Behind a bunk bed's ladder hangs a light curtain, and climbing toes need 90 mm between it and the front edges of the treads. This part holds the curtain off by that distance. It mounts on the inner face of a pine batten 21 mm high, which lies 55 mm behind the treads' front edges. Two nut heads, 17 mm across, stand on the same face 361 mm apart, with the 325 mm wide ladder opening centred between them. Bed slats cross directly on top of the batten and must not bear on this part. Cloth ties pass round it, and it carries only the curtain's weight, well under 10 N. One is fitted to each bed, 5,000 a year.

The toe room gives the depth: 90 less 55 leaves 35 mm. The length is 325 mm, the same as the opening, which clears the nut heads by 9.5 mm at each end.

A height of 18 mm, set level with the batten's lower edge, leaves 3 mm under the slats, so the usual deck load doesn't reach the glue; 1000 N on one bare slat might just make it touch. The glued face is 325 x 14 mm between the eased edges, ample for a curtain, and the piece needs no holes or screws.

It is a plain pine bar, moulded and cross-cut. The 2 mm radius on its long edges lets the ties bend round without chafing.

The model, in CadQuery:

```python
"""Curtain ledge."""

import cadquery as cq

EASE = 2  # radius on the long edges of all timber
RAIL_T = 20
OPENING = 325
TOE_ROOM, LEDGE_H = 90, 18  # a ledge holds the ladder curtain this far behind the treads' noses
CLEAT_W = 35
LEDGE_W = TOE_ROOM - RAIL_T - CLEAT_W

length = OPENING
across = LEDGE_W
high = LEDGE_H

timber = (
    cq.Workplane("XY")
    .box(length, across, high, centered=(True, True, False))
    .edges("|X")
    .fillet(EASE)
)

result = timber
```
